On top of the crash cart's infusion pole sits a head that holds four hooks. Please design its lower half. Datum: the pole's axis, with z 0 at the head's lower end.

The pole is 16 mm across and ends at z 18; a 2.9 mm tapping screw goes into its side at z 8. The hooks are two bent 4 mm wires. Each makes two arms at right angles, joined by a 10 mm bend near the axis, so four arms leave at 90 degrees to each other. Their centres lie at z 59, and they run level to 41 mm from the axis before they rise.

A flat cap closes the head at z 61 and presses on the wires. It has four bosses, 6 mm across, 23 mm from the axis and midway between the arms, that reach down to z 53 and take 2.9 x 9.5 mm screws from below. Up to 3 kg may hang on one hook, 120 mm from the axis. 3,000 a year.

The head is an ABS moulding, slim at the pole and widening to a 64 mm square at the top. The arms leave through the corners, which reach about 42 mm from the axis, so each wire is held right up to where it starts to rise.

Each corner has a notch 4.3 mm wide and 3.8 mm deep, from z 57 to the rim at z 60.8. The wire stands 0.2 mm above the rim, and the four seats lie 0.2 mm short of the cap's bosses, so that the screws draw the cap onto the wires. With a notch as deep as the wire is thick, the cap would land on the rim, the seats and the wires at the same moment and only touch the wires, and a notch moulded 0.1 mm too deep would leave the hook loose by as much. Two crossed ribs inside carry the wires toward the middle. 30 N on one hook, 78 mm beyond the corner, pries the wire up against the cap, which is why the cap has four screws.

The head is hollow to keep the walls even. Four seats at z 52.8 meet the cap's bosses as the screws are tightened, with wells from below for the screw heads.

The socket is 18 mm deep and slightly tapered. One drilled 3.2 mm hole at z 8 takes the screw into the pole.

The model, in FreeCAD:

```python
"""Hub."""

import math

import FreeCAD as App
import Part
from FreeCAD import Vector

POLE_D = 16
HUB_W = 64
HUB_SOCKET = 18
HUB_BAND = 57
HUB_PRESS = 0.2  # rim and seats lie this much lower, so that the cap presses on the wires
HUB_H = 61 - HUB_PRESS
HUB_FIX = 23
HUB_PIN = 8
WIRE = 4

Z = Vector(0, 0, 1)


def pad(z, x, y, r):
    """A rounded rectangle of half sizes x and y at height z."""
    corners = [(x - r, y - r, 0), (r - x, y - r, 90), (r - x, r - y, 180), (x - r, r - y, 270)]
    arcs = [Part.makeCircle(r, Vector(cx, cy, z), Z, a, a + 90) for cx, cy, a in corners]
    edges = []
    for arc, following in zip(arcs, arcs[1:] + arcs[:1]):
        edges += [arc, Part.makeLine(arc.Vertexes[-1].Point, following.Vertexes[0].Point)]
    return Part.Wire(edges)


def cone(r1, r2, h, z=0):
    """A cone with its low side at height z."""
    return Part.makeCone(r1, r2, h, Vector(0, 0, z), Z)


def at_fixings(shape):
    """The shape at each of the four fixing screws."""
    moved = shape.translated(Vector(HUB_FIX, 0, 0))
    return [moved.rotated(Vector(0, 0, 0), Z, angle) for angle in (0, 90, 180, 270)]


def bar(x, length, width, h, taper):
    """A bar along X from height HUB_BAND to HUB_BAND + h, widening by the angle taper on each side."""
    a = width / 2
    b = a + abs(h) * math.tan(math.radians(taper))
    profile = Part.makePolygon([
        Vector(x, -a, HUB_BAND),
        Vector(x, a, HUB_BAND),
        Vector(x, b, HUB_BAND + h),
        Vector(x, -b, HUB_BAND + h),
        Vector(x, -a, HUB_BAND),
    ])
    return Part.Face(profile).extrude(Vector(length, 0, 0))


drilled = True

half = HUB_W / 2
room = Part.makeLoft(
    [
        pad(HUB_SOCKET + 2.5, 12, 12, 9),
        pad(HUB_BAND, half - 3, half - 3, 6),
        pad(HUB_H, half - 2.8, half - 2.8, 6),
    ],
    True,
    True,
)
# ribs under the hooks
rib = bar(-HUB_W, 2 * HUB_W, 1.8, -HUB_BAND, 0.6)
for angle in (45, 135):
    room = room.cut(rib.rotated(Vector(0, 0, 0), Z, angle))
room = room.cut(at_fixings(cone(6.2, 5.3, 30, HUB_BAND - 4 - HUB_PRESS - 30)))

body = Part.makeLoft(
    [
        pad(16, 12, 12, 11.5),
        pad(HUB_BAND, half, half, 8),
        pad(HUB_H, half - 0.2, half - 0.2, 8),
    ],
    True,
    True,
)
p = (
    cone(11.5, 11.8, 16)
    .fuse(body)
    .cut(room)
    .cut(cone(POLE_D / 2 + 0.3, POLE_D / 2 + 0.12, HUB_SOCKET))
    .cut(at_fixings(cone(4, 3.3, 30, HUB_BAND - 6.5 - 30)))
    .cut(at_fixings(Part.makeCylinder(1.7, HUB_H)))
)

# a notch for a hook in each corner
notch = bar(half * 1.3 - 8, 16, WIRE + 0.3, WIRE, 2)
p = p.cut([notch.rotated(Vector(0, 0, 0), Z, angle) for angle in (45, 135, 225, 315)])

if drilled:  # for the screw that holds it on the pole
    p = p.cut(Part.makeCylinder(3.2 / 2, 15, Vector(0, 0, HUB_PIN), Vector(0, 1, 0)))

result = p.removeSplitter()
Part.show(result)
```
